To unlock a drone's folding arm, the operator pushes in a spring-loaded cross pin with two gloved fingers, one on a knob at each end. We need that knob. The pin ends in a shoulder, 0.2 mm outside the bracket's side, from which an M4 stud stands out 8 mm; the stud's first 2 mm have no full thread. Hub plates lie 18 mm above and 24 mm below the pin's axis, and the spring pushes back with about 9 N at most. The knob works outdoors in spray drift, must be easy to see, and is needed 3,600 times a year.

With only 9 N to push, grip and visibility matter more than strength. The knob is turned from 6061 bar and anodised red, so it stands out on the hub and resists the wet.

It is 9 mm across and 13 mm long: enough for a gloved fingertip from the side, with 13.5 mm still free to the nearer plate. Both ends have 0.5 mm chamfers.

The inner 2 mm of the hole are opened to 4.5 mm. Without that, the stud's run-out would jam in the thread before the knob reached the pin's shoulder. On the shoulder, it keeps its 0.2 mm from the bracket and slides freely.

A 6 mm recess, 4 mm deep, opens the outer end. That leaves only 7 mm to tap in place of the full length, and the stud still engages about 6 mm, ample for a pushing load.

The part in CadQuery (millimetres):

```python
"""Lock knob."""

import cadquery as cq

CLEAR = {3: 3.4, 4: 4.5}
LEAD_IN = 0.5
KNOB_D = 9
KNOB_L = 13
KNOB_RECESS = (6, 4)

knob = (
    cq.Workplane("XY")
    .circle(KNOB_D / 2)
    .extrude(KNOB_L)
    .edges("%CIRCLE")
    .chamfer(LEAD_IN)
    .faces("<Z")
    .workplane()
    .cboreHole(4, CLEAR[4], 2)  # clears the thread's run-out
    .faces(">Z")
    .workplane()
    .hole(KNOB_RECESS[0], KNOB_RECESS[1])
)

result = knob
```
